- Joins a rover's main suspension hub to the pivot housing behind it.
- Both ends sit in plastic sockets of 20.2 mm bore that face each other on one axis. Datum: the hub socket's floor. The other floor is 210.7 mm away.
- The hub socket is 33 mm deep, the other 30 mm.
- An M4 bolt crosses each socket 17 mm from its floor. Both bolts are level and parallel, and fix how the two joints are turned to each other.
- Load: two wheels push up with 56 N, giving 10.5 N m of bending at the hub socket's mouth and 5.5 N m of twist. Allow three times that for knocks.
- Snow, slush and stone chips.
- 20 a year.

Bending and twist together suit a round tube. With 20 mm outside and a 1.5 mm wall, the section modulus is 375 mm³, so 10.5 N m gives 28 MPa and the twist adds 7 MPa of shear. Three times that is still well below the yield of 6063-T6.

It is sawn to 210.1 mm, which leaves 0.3 mm at each socket's floor, so the bolts set the length and not the floors. The 4.2 mm cross holes lie 16.7 mm from the ends. I drill both in one jig, because any twist between them would tilt one joint against the other. The bolts are level, so their holes sit where upward loads stress the tube least.

Black paint covers the tube. The 0.1 mm of play round it in the sockets leaves room for epoxy on bare ends.

The model, in FreeCAD:

```python
"""Rocker tube. z runs along it from its hub end, which lies 0.3 mm off the hub socket's floor; x is level, along the bolts."""

import FreeCAD as App
import Part
from FreeCAD import Vector

X = Vector(1, 0, 0)
PLAY = 0.3
WHEEL_R = 65
TUBE = 20
TUBE_WALL = 1.5
TUBE_HOLE = 4.2
CROSS_BOLT = 17
ROCKER_Z = 243
ROCKER_Y = 257
BOGIE_X = -238
TOWER_SOCKET = 121
SOCKETS = {"hub": (19, 52), "bogie": (15, 45)}  # floor and mouth, from the joint's centre
TUBE_HOLE_AT = CROSS_BOLT - PLAY
BOGIE_Z = WHEEL_R + TOWER_SOCKET
HUB, KNUCKLE = Vector(0, ROCKER_Y, ROCKER_Z), Vector(BOGIE_X, ROCKER_Y, BOGIE_Z)
TUBES = {"Rocker tube": (HUB, "hub", KNUCKLE, "bogie")}


def tube_length(name):
    start, first, end, last = TUBES[name]
    return (end - start).Length - SOCKETS[first][0] - SOCKETS[last][0] - 2 * PLAY  # the bolts place it, clear of the sockets' floors


def tube(name):
    length = tube_length(name)
    pipe = Part.makeCylinder(TUBE / 2, length).cut(Part.makeCylinder(TUBE / 2 - TUBE_WALL, length))
    for z in (TUBE_HOLE_AT, length - TUBE_HOLE_AT):
        pipe = pipe.cut(Part.makeCylinder(TUBE_HOLE / 2, 2 * TUBE, Vector(-TUBE, 0, z), X))
    return pipe


def make_rocker_tube():
    return tube("Rocker tube")


result = make_rocker_tube()
Part.show(result)
```
